Batter drips from a waffle iron while it is turned over. Design the loose tray below it, which staff take out and wash every day.

- It lies in a well in the machine's base: 188 × 186 mm at the top, 12 mm deep, sides sloping in by 12°, corners of 18 mm radius.
- The iron is round, 196 mm across, and centred 2 mm in front of the well's centre. While turning, it comes down to 20 mm above the well's floor at the middle.
- Posts stand in front of and behind the well, 262 mm apart. The tray comes out sideways after a lift of 15 mm.
- Overall width at most 266 mm.
- It should hold at least 0.4 litres and be easy to grip with wet fingers.
- Food contact, dishwasher, hot drips.
- 8,000 a year.

Daily dishwashing and food contact settle the material: 304 stainless, 1 mm thick, drawn in one stroke and trimmed.

The basin is 184 × 182 mm at the top and 18 mm deep, with sides sloping 20°. It holds about half a litre. Its floor is 1 mm above the well's floor, so the turning iron clears it by 19 mm. The sides lean in more than the well's, so the tray drops in easily and can't jam. The 4 mm bend radii suit the draw and are easy to wipe.

The rim is 202 × 200 mm. It is flush with the iron's edge at the front and reaches past it elsewhere. The basin itself is narrower, so drips from the iron's outermost edge land on the flat rim. I accept that to keep the basin inside the well.

The tray is deeper than the well, so the rim stands 6 mm above the base and fingers get under it. A tab 70 mm long on each side projects 4.5 mm farther for the grip. Left as trimmed, the edge of the rim and tabs would be sharp and could cut wet fingers. So it is deburred all round and both its corners are rounded to 0.3 mm, which leaves 0.4 mm of the sheet's thickness flat between them.

The model, in FreeCAD:

```python
"""Drip tray."""

from math import radians, tan

import FreeCAD as App
import Part
from FreeCAD import Vector

TRAY, TRAY_RIM, TRAY_DEPTH, TRAY_T = (184, 182), (202, 200), 18, 1


def pan_form(w, d, r, top, depth, slope, bend, t, grow):
    """All that lies above a drawn pan: its inner face (grow = 0) or its outer one (grow = t)."""
    out = grow * tan(radians(45 - slope / 2))
    w_top, d_top, z_top = w + 2 * out, d + 2 * out, top - grow
    r_top, z_floor = r + out, z_top - depth
    inset = depth * tan(radians(slope))
    x, y = w_top / 2, d_top / 2
    cx, cy = x - r_top, y - r_top  # centres of the corners

    # sloping walls, straight through in both directions
    along_y = Part.Face(Part.makePolygon([
        Vector(-x, -cy, z_top),
        Vector(x, -cy, z_top),
        Vector(x - inset, -cy, z_floor),
        Vector(-x + inset, -cy, z_floor),
        Vector(-x, -cy, z_top),
    ])).extrude(Vector(0, 2 * cy, 0))
    along_x = Part.Face(Part.makePolygon([
        Vector(-cx, -y, z_top),
        Vector(-cx, y, z_top),
        Vector(-cx, y - inset, z_floor),
        Vector(-cx, -y + inset, z_floor),
        Vector(-cx, -y, z_top),
    ])).extrude(Vector(2 * cx, 0, 0))

    # quarter cones in the corners
    corners = []
    for px, py, turn in ((cx, cy, 0), (-cx, cy, 90), (-cx, -cy, 180), (cx, -cy, 270)):
        centre = Vector(px, py, z_floor)
        cone = Part.makeCone(r_top - inset, r_top, depth, centre, Vector(0, 0, 1), 90)
        cone.rotate(centre, Vector(0, 0, 1), turn)
        corners.append(cone)

    form = Part.makeBox(
        w + 100, d + 100, 20 + grow, Vector(-(w + 100) / 2, -(d + 100) / 2, z_top)
    )
    form = form.multiFuse([along_y, along_x] + corners).removeSplitter()

    floor_edges = [
        e for e in form.Edges if all(abs(v.Z - z_floor) < 0.1 for v in e.Vertexes)
    ]
    form = form.makeFillet(bend + grow, floor_edges)
    rim_edges = [
        e
        for e in form.Edges
        if all(
            abs(v.Z - z_top) < 0.1 and abs(v.X) < x + 1 and abs(v.Y) < y + 1
            for v in e.Vertexes
        )
    ]
    return form.makeFillet(bend + t - grow, rim_edges)


def tray_form(grow):
    return pan_form(*TRAY, 17, TRAY_DEPTH + TRAY_T, TRAY_DEPTH, 20, 4, TRAY_T, grow)


def rounded_block(w, d, h, r):
    block = Part.makeBox(w, d, h, Vector(-w / 2, -d / 2, 0))
    return block.makeFillet(r, [e for e in block.Edges if e.BoundBox.ZLength > h / 2])


# grip tabs
tabs = rounded_block(TRAY_RIM[0] + 9, 70, TRAY_DEPTH + 2, 4)

tray = rounded_block(*TRAY_RIM, TRAY_DEPTH + 2, 24).fuse(tabs).removeSplitter()
tray = tray.common(tray_form(TRAY_T)).cut(tray_form(0)).removeSplitter()

# the trimmed edge of rim and tabs
trimmed = [
    f
    for f in tray.Faces
    if isinstance(f.Surface, Part.Plane) and abs(f.Surface.Axis.z) < 1e-6
]
edges = [
    e
    for f in trimmed
    for e in f.Edges
    if isinstance(e.Curve, Part.Line) and e.BoundBox.ZLength < TRAY_T / 2
]
result = tray.makeFillet(0.3, edges)  # runs on round the outline's corners
Part.show(result)
```
